Users level a 3D printer's bed with four hand knobs, one under each corner. An M4 stud hangs from the bed through a 4.5 hole in the carriage, and a spring between bed and carriage pulls it up with as much as 35 N. The knob runs on the stud and bears on the carriage's underside, where the arm is 22 wide. Counted down from that underside, the stud's tip lies between 9.5 and 14.5, depending on the setting. The bed's front edge is 25 from the stud's axis, and fingers must reach the knob from there. Fixed parts pass 38 from the axis at the side and 24 below the carriage. The bed runs at 100 °C and the stud conducts some of that heat. Fine adjustment without tools matters most. Make 40,000 a year.

Fine adjustment asks for a large rim. At 70 across it stands 10 out in front of the bed and keeps 3 from the fixed parts. It has 24 teeth, and on a 0.7 pitch one tooth moves the corner 0.03 mm.

ABS is moulded round a steel M4 nut, since a plastic thread would wear. The nut lies between 3.5 and 6.7 below the carriage, so the stud fills it even at its highest setting. The spring pulls the nut against 3.5 of plastic, which presses on the carriage.

A neck of 5.5 sets the rim below the arm, where fingers can close on it. The rim is 8 deep but hollow, with a 2 mm web and a skirt of about 1 at the tooth roots. Six 14 mm windows save plastic. Rim and hub have 1° of draft. How warm the stud makes the hub is to be tested.

The model, in build123d:

```python
"""Levelling knob."""

import math
from build123d import *

UP = (0, 0, 1)
DOWN = (0, 0, -1)
ON_BASE = (Align.CENTER, Align.CENTER, Align.MIN)
CLEAR = {3: 3.4, 4: 4.5, 5: 5.5}  # clearance holes
KNOB_D, KNOB_TEETH, KNOB_NOTCH, KNOB_RIM, KNOB_NECK, KNOB_WALL, KNOB_SKIRT = 70, 24, 2, 8, 5.5, 2, 1
KNOB_HUB, KNOB_HUB_L, KNOB_ROOF, KNOB_WINDOW, KNOB_WINDOWS = 12, 9, 3.5, 14, 19  # the hub is moulded round an M4 nut
DRAFT = 1
ROOT_R = 0.8


def seat(point, way, x=None):
    """A place whose z axis points along way."""
    return Plane(origin=point, z_dir=way, x_dir=x).location


def outline(*corners, mode=Mode.ADD):
    """Adds a polygon to the sketch; a third number is that corner's radius."""
    face = Face(Wire.make_polygon([corner[:2] for corner in corners]))
    for x, y, radius in (corner for corner in corners if len(corner) == 3):
        face = face.fillet_2d(radius, [min(face.vertices(), key=lambda v: math.hypot(v.X - x, v.Y - y))])
    add(face, mode=mode)


def ring(diameter, z0, z1, mode=Mode.ADD):
    with Locations((0, 0, z0)):
        Cylinder(diameter / 2, z1 - z0, align=ON_BASE, mode=mode)


def boss(points, way, diameter, height, mode=Mode.ADD, draft=DRAFT):
    """Drafted bosses or cored holes, with the given diameter at the point."""
    with Locations(*(seat(point, way) for point in points)):
        Cone(diameter / 2, diameter / 2 - height * math.tan(math.radians(draft)), height, align=ON_BASE, mode=mode)


def hexagon(flats, z0, z1, mode=Mode.ADD):
    with BuildSketch(Plane.XY.offset(z0)) as sketch:
        RegularPolygon(flats / 2, 6, major_radius=False)
    extrude(sketch.sketch, amount=z1 - z0, mode=mode)


def turned(*corners):
    """Revolves an outline of radii and heights about z."""
    with BuildSketch(Plane.XZ) as sketch:
        outline(*corners)
    revolve(sketch.sketch, Axis.Z)


KNOB_NUT = Pos(0, 0, -KNOB_ROOF) * Rot(180, 0, 0)
NUT = {3: (5.5, 2.4), 4: (7, 3.2), 5: (8, 4.7)}  # ISO 4032: flats, height


def make_nut(size, height=None, collar=0):
    flats, height = NUT[size][0], height or NUT[size][1]
    with BuildPart() as nut:
        turned((0, 0), (flats / 2, 0), (0.6 * flats, size / 8), (0.6 * flats, height - size / 8), (flats / 2, height), (0, height))
        hexagon(flats, 0, height, Mode.INTERSECT)
        if collar:
            ring(flats - 0.5, height, height + collar)
        Hole(size / 2)
    return nut.part


step, tip, root = 360 / KNOB_TEETH, KNOB_D / 2, KNOB_D / 2 - KNOB_NOTCH
teeth = [(r * math.cos(math.radians(step * (k + part))), r * math.sin(math.radians(step * (k + part)))) for k in range(KNOB_TEETH) for part, r in ((-0.35, root), (-0.25, tip), (0.25, tip), (0.35, root))]
web, nut = -KNOB_NECK - KNOB_WALL, KNOB_NUT * make_nut(4)
with BuildPart() as knob:
    with BuildSketch(Plane.XY.offset(-KNOB_NECK)):
        outline(*teeth)
    extrude(amount=-KNOB_RIM, taper=DRAFT)
    boss([(0, 0, -KNOB_NECK - KNOB_RIM)], UP, 2 * (root - KNOB_SKIRT), KNOB_RIM - KNOB_WALL, Mode.SUBTRACT)
    boss([(0, 0, -KNOB_NECK)], UP, KNOB_HUB, KNOB_NECK)
    boss([(0, 0, web)], DOWN, KNOB_HUB, KNOB_HUB_L + web)
    fillet(knob.edges().filter_by(GeomType.CIRCLE).filter_by_position(Axis.Z, web, -KNOB_NECK), ROOT_R)
    with PolarLocations(KNOB_WINDOWS, 6):
        Hole(KNOB_WINDOW / 2)
    add(nut, mode=Mode.SUBTRACT)
    Hole(CLEAR[4] / 2)

result = knob.part
```
